Six uprights hold the two lower plates of a mobile robot 166 apart. One part should serve all six places; that makes 1,800 a year.

Each plate offers two 6.6 holes for M6 screws at every place, 16 apart. Four of the uprights stand just inside the robot's round cover and also hold it. There the cover's bosses bear flat on the outward face, on its centre line, 55 and 135 above the lower plate. Their M5 screws reach 8 past that face.

The worst load is a 100 N pull on the robot's handle, 802 above the lower plate. It comes down mainly on the inner two and the rear two, which stand 166 apart fore and aft, and puts about 240 N of push or pull on each. The rear cover comes off for every battery change, so its threads see regular use. Floors are mopped around the machine.

At 240 N strength hardly matters; the screws set the section. Two M6 threads 16 apart and a flat face for the cover point to flat bar, and 30 x 12 is a stock size. It leaves 4 of steel beside each end thread and 3 in front and behind.

S235 bar is milled to 166 and tapped, so its rolled faces need no work. Two screws at each end also stop the post from turning, which a round pillar on a single screw could do when a cover is tightened.

The end threads are 15 deep. The two M5 holes go right through the 12 mm, on the centre line at 55 and 135, clear of the end threads. Steel threads stand up to repeated cover removal. All six posts get the cross holes, though only four use them: one part number is simpler than two. Zinc plating covers the damp.

The model, in CadQuery:

```python
"""Post. A flat bar with two screws in each end, and two threads across for the cover."""

import cadquery as cq

PITCH = {3: 0.5, 4: 0.7, 5: 0.8, 6: 1}


def both(*spots):
    """Each spot on the left and on the right."""
    return [(side * x, y) for x, y in spots for side in (1, -1)]


COVER_Z = 177
SEAT_SCREW_ZS = (-40, 40)
THICK_T = 6
BASE_Z = 76
CHASSIS_Z = 248
BASE_TOP = BASE_Z + THICK_T
POST_THREAD = 15
POST_DRILLED = 19
POST_BAR = (30, 12)
POST_ENDS = both((8, 0))


def tapped_ends(length):
    """An M6 hole in each end of a bar that stands on z = 0."""
    tap, core = 3, (6 - PITCH[6]) / 2
    end = [(0, 0), (tap + 0.4, 0), (tap, 0.4), (tap, POST_THREAD), (core, POST_THREAD), (core, POST_DRILLED), (0, POST_DRILLED + 1.5)]
    return (
        cq.Workplane("XZ")
        .polyline(end).close()
        .polyline([(r, length - z) for r, z in end[::-1]]).close()
        .revolve(360, (0, 0), (0, 1))
    )


POST_L = CHASSIS_Z - BASE_TOP
POST_HOLES = [COVER_Z + z - BASE_TOP for z in SEAT_SCREW_ZS]

part = cq.Workplane("XY").box(*POST_BAR, POST_L, centered=(True, True, False))
for x, y in POST_ENDS:
    part = part.cut(tapped_ends(POST_L).translate((x, y, 0)))

cover_holes = (
    cq.Workplane("XZ")
    .pushPoints([(0, z) for z in POST_HOLES])
    .circle(5 / 2)
    .extrude(POST_BAR[1], both=True)
)

result = part.cut(cover_holes)
```
